The frame of a small unmanned helicopter has two upright side plates, 300 mm apart inside. Eleven bars tie them together and carry what is mounted between them. One design should serve all eleven places, 55 a year.

Measured from the bar's middle:
- M5 screws enter both ends on the centre line, 7.5 mm from the plate that the bar lies on.
- M5 screws are fastened into it vertically at ±85 and ±125 mm, from above or below.
- M5 screws pass through vertically at ±20 mm.
- M6 screws pass through fore and aft at ±74 mm.
- Worst load: a landing pushes up with 470 N at each ±125 mm hole.
- It flies, so every gram counts.

Since one bar must suit every place, it carries all the hole patterns and is drilled in one jig. 15 mm square bar of 6061-T6 puts the end screws at the required 7.5 mm and leaves 5 mm of metal round an M5 thread. It is sawn to 300 mm.

Solid, it would weigh 182 g. Five pockets milled from below, between the holes, take out about 50 g, more than half a kilogram over eleven bars. They leave walls and a roof of 2.5 mm, and solid blocks wherever a screw passes.

The landing load acts 25 mm from each end, so the bar sees 470 × 0.025 = 12 Nm along its middle. The pocketed channel has a section modulus of about 237 mm³, which makes 50 MPa. The end threads are 11 mm deep and stop short of the holes at 125 mm.

CAD program (FreeCAD, mm):

```python
"""Cross bar."""

import math
import FreeCAD as App
import Part
from FreeCAD import Vector

PITCH = {2: 0.4, 3: 0.5, 4: 0.7, 5: 0.8, 6: 1.0, 8: 1.25, 10: 1.5}
CORE = {2: 1.6, 3: 2.5, 4: 3.3, 5: 4.2, 6: 5.0, 8: 6.8, 10: 8.5}
CLEAR = {2: 2.4, 3: 3.4, 4: 4.5, 5: 5.5, 6: 6.6, 8: 8.4, 10: 10.2}
CASE_HALF = 150
ENGINE_POST_Y = 74
CLAMP_PITCH = 40
CLAMP_BOLTS = [(-CLAMP_PITCH / 2, 0), (CLAMP_PITCH / 2, 0)]
BAR = 15
BAR_WALL, BAR_POCKETS = 2.5, [(-118, -92), (-67, -27), (-13, 13), (27, 67), (92, 118)]  # from below, between the holes
BAR_HOLES = (-125, -85, 85, 125)
X, Y, Z = Vector(1, 0, 0), Vector(0, 1, 0), Vector(0, 0, 1)


def tan(degrees):
    return math.tan(math.radians(degrees))


def down(points, z):
    """Mouths of holes that run down from height z."""
    return [(Vector(x, y, z), -Z) for x, y in points]


def drill(mouths, d, depth):
    return [Part.makeCylinder(d / 2, depth, at, way) for at, way in mouths]


def tap(mouths, d, depth):
    """A blind thread, with its tap drill three pitches deeper."""
    core, end = CORE[d] / 2, depth + 3 * PITCH[d]
    tips = [Part.makeCone(core, 0, core * tan(20), at + way * end, way) for at, way in mouths]
    return drill(mouths, d, depth) + drill(mouths, CORE[d], end) + tips


bar = Part.makeBox(BAR, 2 * CASE_HALF, BAR, Vector(-BAR / 2, -CASE_HALF, -BAR / 2))

pockets = []
for start, end in BAR_POCKETS:
    width = BAR - 2 * BAR_WALL
    pocket = Part.makeBox(width, end - start, BAR - BAR_WALL, Vector(-width / 2, start, -BAR / 2))
    upright = [e for e in pocket.Edges if e.BoundBox.ZLength > 1]
    pockets.append(pocket.makeFillet(3.5, upright))
bar = bar.cut(pockets)

holes = tap([(Vector(0, s * CASE_HALF, 0), Y * -s) for s in (-1, 1)], 5, 11)
holes += drill(down([(0, y) for y in BAR_HOLES], BAR / 2), 5, BAR)
holes += drill(down([(0, y) for y, _ in CLAMP_BOLTS], BAR / 2), CLEAR[5], BAR)
holes += drill([(Vector(BAR / 2, s * ENGINE_POST_Y, 0), -X) for s in (-1, 1)], CLEAR[6], BAR)
bar = bar.cut(holes).removeSplitter()

result = bar
Part.show(result)
```
